- Job: stands between a flag holder and the thin body shell of a delivery robot, and spreads the flag's pull over the shell.
- Holder: flat round foot of 62 mm diameter, with an M6 thread in its middle.
- Shell: 3 mm plastic with a 6.6 mm hole, bulging outward at a radius of 780 mm upright and 2750 mm lengthwise.
- One M6 screw comes from inside, under an 18 mm washer, and clamps all three.
- Load: wind on a small flag, which tilts and twists the holder.
- Outdoors, in public reach: no sharp rim.
- 100 a year, two on each robot.

A holder that tilts in the wind presses on the shell with the edge of its foot. A stiff disc under it moves that edge outward and spares the plastic. I make it 68 mm in diameter, 3 mm more than the foot all round, and 2.5 mm thick.

The back stays flat. On a bulge of 780 mm radius its edge stands off by 33.5² / (2 × 780) = 0.7 mm at top and bottom, and the clamped shell gives a little toward it. A hollowed back would fit better, but it would need milling and would have to be turned the right way up at assembly.

So the disc is a plain lathe piece in 6061 aluminium, faced, drilled 6.6 mm and parted from bar. A 1 mm chamfer breaks the rim's front edge, and still leaves 66 mm of flat for the foot.

The rim's back edge has a 0.5 mm chamfer too. Left square, it would miss the brief: at top and bottom it stands 0.7 mm off the shell, where a finger can find it, and it is the edge that presses on the plastic when the holder tilts. The flat back is 67 mm across, and so still bears 2.5 mm outside the foot all round.

The model, in FreeCAD:

```python
"""Flag seat."""

import FreeCAD as App
import Part
from FreeCAD import Vector

FLAG_SEAT = [(3.3, 0), (33.5, 0), (34, 0.5), (34, 1.5), (33, 2.5), (3.3, 2.5)]


def turned(profile):
    """A solid of revolution about Z from corners (r, z)."""
    points = [Vector(r, 0, z) for r, z in profile]
    face = Part.Face(Part.makePolygon(points + points[:1]))
    return face.revolve(Vector(0, 0, 0), Vector(0, 0, 1), 360)


seat = turned(FLAG_SEAT)

result = seat
Part.show(result)
```
